We need the piston for a double-acting air cylinder of 20 mm bore: 1,000 a year, 0.6 MPa at most, 4 mm of travel. It stops against the bore's floor and against a flange 19 mm above that floor, at about 100 mm/s.

Air enters through 1 mm holes in the bore's wall, centred 1.5 mm above the floor and 2 mm below the flange, and these must stay open at the ends of travel. The piston carries a 16 × 2 mm O-ring, a split magnet ring 14.5 mm inside and 2.4 mm wide for outside switches, and a split PTFE wear ring, 20 × 18 × 1.9 mm, that takes up to 36 N of side load. A steel rod of 7.94 mm, guided above the flange, screws into the top with an M5 stud 8 mm long and must sit true. Its fitter needs a way to hold the piston while tightening.

Stops 19 mm apart less 4 mm of travel make the piston 15 mm long. At each end a 12 mm boss takes the landing and leaves a ring of space in front of the air hole.

It is turned from 6061-T6 in one chucking, so the skirt, three grooves and rod socket share an axis, then anodised. The skirt is 19.75 mm and stays off the bore; the wear ring runs there instead, in the lowest groove, as far as possible from the rod's upper support. The O-ring groove's root is 16.5 mm, which squeezes the 2 mm cord by 12%: enough to seal, with little drag.

A socket 8 mm wide and 2.5 mm deep centres the rod better than its thread would. The M5 hole is blind, so no air leaks along it. Two flats 10 mm apart on the lower boss take a spanner.

The model, in CadQuery:

```python
"""Piston. Its lower end is z = 0; FLOOR_Z, FLANGE_Z and PISTON_Z are heights above the cylinder's underside."""

import math
import cadquery as cq

LEAD_IN = 0.3
PITCH = {2: 0.4, 3: 0.5, 4: 0.7, 5: 0.8}  # ISO metric coarse
DRILL_ANGLE = 140
BORE, FLOOR_Z = 20, 4  # blind bore, H7
FLANGE_Z = 23
JAW_STROKE = 3  # of each gripper jaw that the rod drives through a lever
NOSE_ARM, TIP_ARM = 10, 7.5  # that lever's arms, to the rod and to the jaw; they set the piston's travel
PISTON_D, BOSS_D, BOSS_H, END_LAND, LAND = 19.75, 12, 2, 1, 0.8
BOSS_FLATS, BOSS_FLAT_H = 10, 1.8  # hold the piston while the rod is screwed in
WEAR_GROOVE, MAGNET_GROOVE, SEAL_GROOVE = (17.95, 2), (14.5, 2.5), (16.5, 2.5)  # root diameter and width; the wear ring has room for the coats, the sliding seal is squeezed 12%
SOCKET_D, SOCKET_DEPTH, SOCKET_THREAD, SOCKET_DRILLED = 8, 2.5, 9.4, 10.8
STUD_M = 5
RATIO = NOSE_ARM / TIP_ARM
STROKE = JAW_STROKE * RATIO  # of the piston
PISTON_Z = FLOOR_Z + STROKE
PISTON_H = FLANGE_Z - PISTON_Z
WEAR_AT = BOSS_H + END_LAND
MAGNET_AT = WEAR_AT + WEAR_GROOVE[1] + LAND
SEAL_AT = MAGNET_AT + MAGNET_GROOVE[1] + LAND
SKIRT_TOP = SEAL_AT + SEAL_GROOVE[1] + END_LAND
PISTON_GROOVES = ((WEAR_AT, *WEAR_GROOVE), (MAGNET_AT, *MAGNET_GROOVE), (SEAL_AT, *SEAL_GROOVE))


def point_of(d, angle=DRILL_ANGLE):
    """The height of a drill's point."""
    return d / 2 / math.tan(math.radians(angle / 2))


def bored(d, depth):
    """A hole with a chamfered mouth, down from the origin."""
    return (
        cq.Workplane("XZ")
        .polyline([(0, 0), (d / 2 + LEAD_IN, 0), (d / 2, -LEAD_IN), (d / 2, -depth), (0, -depth)])
        .close()
        .revolve(360, (0, 0, 0), (0, 1, 0))
    )


def drilled(d, depth):
    """A blind hole that ends in the drill's point."""
    return (
        cq.Workplane("XZ")
        .polyline([(0, 0), (d / 2, 0), (d / 2, -depth), (0, -depth - point_of(d))])
        .close()
        .revolve(360, (0, 0, 0), (0, 1, 0))
    )


def tapped(m, thread, depth):
    """A blind coarse thread over its tapping drill."""
    return drilled(m - PITCH[m], depth).union(bored(m, thread))


boss = cq.Workplane("XY").circle(BOSS_D / 2).extrude(PISTON_H).edges("%CIRCLE").chamfer(LEAD_IN)
skirt = (
    cq.Workplane("XY", origin=(0, 0, BOSS_H))
    .circle(PISTON_D / 2)
    .extrude(SKIRT_TOP - BOSS_H)
    .edges("%CIRCLE")
    .chamfer(LEAD_IN)
)
piston = boss.union(skirt)

for at, root, width in PISTON_GROOVES:
    groove = cq.Workplane("XY", origin=(0, 0, at)).circle(BORE / 2).circle(root / 2).extrude(width)
    piston = piston.cut(groove)

flats = (
    cq.Workplane("XY")
    .rarray(BOSS_FLATS + BOSS_D, 1, 2, 1)
    .rect(BOSS_D, BOSS_D)
    .extrude(BOSS_FLAT_H)
)
piston = piston.cut(flats)

piston = piston.cut(bored(SOCKET_D, SOCKET_DEPTH).translate((0, 0, PISTON_H)))
# blind, so that no air passes along the thread
piston = piston.cut(tapped(STUD_M, SOCKET_THREAD, SOCKET_DRILLED).translate((0, 0, PISTON_H - SOCKET_DEPTH)))

result = piston
```
